The stem is the steel core of a hand press's lever, under a soft sleeve.
- It screws into a steel block 14 mm thick, tapped M10 right through. The block's face, the datum, is 15 mm wide and 38 mm long in the direction of the hand's push.
- The sleeve has a 21.2 mm bore, 118 mm deep from that face, and can stretch by about 1 mm. It goes on last and hides whatever is under it.
- Worst load: 250 N across the handle, 122 mm from the face.
- The joint must be pulled up hard, as a lever that works loose is dangerous.
- Yearly need: 1,500.

The danger is in the thread, not the bar. A push of 250 N × 122 mm = 30.5 N·m on a loose spigot would put about 650 MPa into a 7.8 mm neck. With the shoulder pulled tight, the same moment tips it about its edge, 11 mm out. The neck then carries about 2.8 kN, or 58 MPa, on top of the tightening.

So the shoulder is the full 22 mm of the bar, and a 6 mm cross hole 100 mm up takes a rod to tighten it by. The sleeve covers the hole afterwards.

Free-cutting steel bar is turned to an M10 spigot 14 mm long. Its first 2.5 mm is the 7.8 mm relief, so that the thread ends clear of the shoulder and the shoulder seats flat. The bar is 0.8 mm thicker than the sleeve's bore, for a tight grip, and 114 mm long, which leaves 4 mm at the bottom of the bore. A 1 mm chamfer leads the sleeve on. The surface is blackened.

CAD program (CadQuery, mm):

```python
"""Stem."""

import cadquery as cq

M10 = 10
BRIDGE_T = 14
STEM_D, STEM_L, SPIGOT_L, RELIEF_D, RELIEF_W, STEM_LEAD = 22, 114, BRIDGE_T, 7.8, 2.5, 1
TOMMY_D, TOMMY_AT = 6, 100  # cross hole to tighten the stem by

stem = (
    cq.Workplane("XY")
    .circle(STEM_D / 2)
    .extrude(STEM_L)
    .faces("<Z")
    .workplane()
    .circle(RELIEF_D / 2)
    .extrude(RELIEF_W)
    .faces("<Z")
    .workplane()
    .circle(M10 / 2)
    .extrude(SPIGOT_L - RELIEF_W)
    .faces("<Z or >Z")
    .edges()
    .chamfer(STEM_LEAD)
)
tommy_hole = (
    cq.Workplane("XZ")
    .center(0, TOMMY_AT)
    .circle(TOMMY_D / 2)
    .extrude(STEM_D, both=True)
)

result = stem.cut(tommy_hole)
```
